This piece closes the front of a mains compartment in a telecom power unit and leaves only the breakers' levers in reach; 2,000 are needed a year. Take the centre of the opening as datum. The side walls end in flanges in one plane, with M4 threads 210 mm to each side and 42 mm above and below centre. A centred row of breakers has noses filling 288 × 45 mm, which project 22.5 mm ahead of that plane. Their shoulders, 82 mm high, stand 4.5 mm ahead of it. Live inlet terminals lie beside the row, so it may open only with a tool, its screws must not get lost, and no 12 mm finger may pass. It needs an M4 earth connection near an upper corner. There is room for 440 × 133 mm.

A shallow tray suits this: 438 × 130 mm in 1.2 mm steel, with 10 mm rims all round. The rims reach back to the wall flanges and stiffen the sheet. They also put its inner face 8.8 mm ahead of the flanges, 4.3 mm clear of the breakers' shoulders.

The window is 290 × 47 mm, which leaves 1 mm around the noses. The sheet beside it stays closed over the terminals.

Four 8 mm holes take bought captive screws, clinched in, with caps that only a screwdriver turns. A 4 mm hole, 170 mm aside and 42 mm up, takes a clinched earth stud.

The window and holes are laser cut with the blank, so a change of breaker row needs no new tool. After folding, the panel is powder coated. The clinch holes and the earthing face are masked, because paint there would spoil the grip and the contact.

The model, in CadQuery:

```python
"""Mains panel, drawn as seen from behind.

The origin is the middle of its outer face, 10 mm ahead of the wall flanges; y points up and z to the rear.
"""

import cadquery as cq

T = 1.2
BREAK = 0.2
HALF = 220
TIER = 130
RELIEF = 0.6
FRONT_Y = 210
FRONT_V = (-42, 42)
PANEL_DEEP = 10
SLEEVE = 8
WINDOW = (290, 47)
PANEL_STUD = (-170, 42)
UP = (True, True, False)


def break_edges(sheet, t):
    """Breaks the edges of a sheet's cut faces, but for those that run through its thickness."""
    cut = sheet.faces("|Y or >Z").edges()
    return cut.filter(lambda edge: abs(edge.Length() - t) > 0.01).chamfer(BREAK)


def folded(width, length, t):
    """A strip drawn out along y, with a flange turned up at each end of its width."""
    inside = (
        cq.Workplane("XY", origin=(0, 0, t))
        .box(width - 2 * t, length, PANEL_DEEP, centered=UP)
        .edges("|Y and <Z")
        .fillet(t)
    )
    strip = (
        cq.Workplane("XY")
        .box(width, length, PANEL_DEEP, centered=UP)
        .edges("|Y and <Z")
        .fillet(2 * t)
        .cut(inside)
    )
    return break_edges(strip, t)


def pierce(places, d, t):
    """Cutter for holes through one thickness, from each place along z."""
    return cq.Workplane("XY").pushPoints(places).circle(d / 2).extrude(t)


FIXINGS = [(s * FRONT_Y, v) for v in FRONT_V for s in (-1, 1)]
STUD_HOLE = (-PANEL_STUD[0], PANEL_STUD[1])

# A tray with relieved corners
back = 2 * T + RELIEF
x, y = 2 * (HALF - 1), TIER
ends = folded(x, y - 2 * back, T)
sides = folded(y, x - 2 * back, T).rotate((0, 0, 0), (0, 0, 1), 90)
panel = ends.union(sides)

# The window, its rim broken in the outer face, where the cut leaves its burr
panel = panel.cut(cq.Workplane("XY").box(*WINDOW, T, centered=UP))
rim = cq.selectors.BoxSelector(
    (-WINDOW[0] / 2 - 1, -WINDOW[1] / 2 - 1, -0.05),
    (WINDOW[0] / 2 + 1, WINDOW[1] / 2 + 1, 0.05),
)
panel = panel.edges(rim).chamfer(BREAK)

panel = panel.cut(pierce(FIXINGS, SLEEVE, T))
panel = panel.cut(pierce([STUD_HOLE], 4, T))

result = panel
```
